Close the outer end of an oil-filled wheel hub on a tracked vehicle that works among stones and small mines. The oil is filled and checked here.

Datum: the hub's outer face and its axis. The hub's bore is 89.97 mm, open for at least 8 mm; its mouth is bevelled for the O-ring, from 91.97 mm at the face to full size 2 mm in. Six M8 threads, 16 mm deep, lie on a 110 mm circle. The axle ends level with the face, 50 mm across, and its nut of 70 mm ends 3 mm below the face. The wheel, with a bore of 130.4 mm, must come off without the cap being touched. Outboard there are 100 mm of room.

The joint is sealed by an O-ring 85 x 2.5. The plug is a taper screw M10 x 1, 8 mm long. 144 a year.

The cap has to keep oil in after being hit by stones, so it is a solid turned piece of S355 and not a pressed sheet. A press tool wouldn't pay at 144 a year either.

A spigot of 89.9 mm, 8 mm long, centres it in the bore. Its groove has a floor of 86 mm, which leaves the O-ring 1.98 mm of height: a squeeze of a fifth.

The flange is 8 mm thick, so an M8 x 20 screw gets 12 mm of thread in the hub. It is 128 mm across, which lets the wheel slide off over it.

Inside, a hollow of 74 mm clears the nut by 2 mm all round and runs 14 mm past the axle's end. Outside, the crown stands 38 mm high with a 26 mm radius, so stones glance off, and 24 mm of steel remain in the middle. The plug sits there on the axis, flush with the surface. At 84 mm across, the crown leaves room for the screw heads.

CAD program (CadQuery, mm):

```python
"""Hub cap."""

import math
import cadquery as cq

CLEAR = {3: 3.2, 5: 5.5, 6: 6.6, 8: 9, 10: 11, 12: 13.5, 16: 17.5, 20: 22}  # clearance holes


def polar(radius, angle, centre=(0, 0)):
    return (centre[0] + radius * math.cos(math.radians(angle)), centre[1] + radius * math.sin(math.radians(angle)))


def bolt_circle(diameter, count, centre=(0, 0), start=0):
    return [polar(diameter / 2, start + 360 * k / count, centre) for k in range(count)]


HUB_PILOT = 130
OUTER_TAPER = (55, 90, 23, 17.5)
CAP_SPIGOT_L = 8
CAP_GROOVE = (86, -5.5, 3.15)
OIL_PLUG_D = 10
CAP_SCREWS = bolt_circle(110, 6)
CAP_FLANGE = 8
CAP_H = 38


def hub_cap_blank():
    spigot, rim, end = OUTER_TAPER[1] / 2 - 0.05, HUB_PILOT / 2 - 1, -CAP_SPIGOT_L
    crown = 26
    crown_centre = (42 - crown, CAP_H - crown)
    blank = (
        cq.Workplane("XZ")
        .polyline([(0, 14), (28, 14), (37, 4), (37, end), (spigot - 1, end), (spigot, end + 1), (spigot, 0), (rim, 0), (rim, CAP_FLANGE - 1), (rim - 1, CAP_FLANGE),
                   (42, CAP_FLANGE), (42, CAP_H - crown)])
        .threePointArc(polar(crown, 45, crown_centre), (42 - crown, CAP_H))
        .lineTo(0, CAP_H)
        .close()
        .revolve(360, (0, 0, 0), (0, 1, 0))
    )
    bore, z, width = CAP_GROOVE
    groove = cq.Workplane("XY", origin=(0, 0, z)).circle(OUTER_TAPER[1] / 2).circle(bore / 2).extrude(width)
    return blank.cut(groove)


screw_holes = cq.Workplane("XY").pushPoints(CAP_SCREWS).circle(CLEAR[8] / 2).extrude(CAP_FLANGE)
oil_hole = cq.Workplane("XY").circle(OIL_PLUG_D / 2).extrude(CAP_H)  # M10 x 1: the hub is filled with oil up to here

result = hub_cap_blank().cut(screw_holes).cut(oil_hole)
```
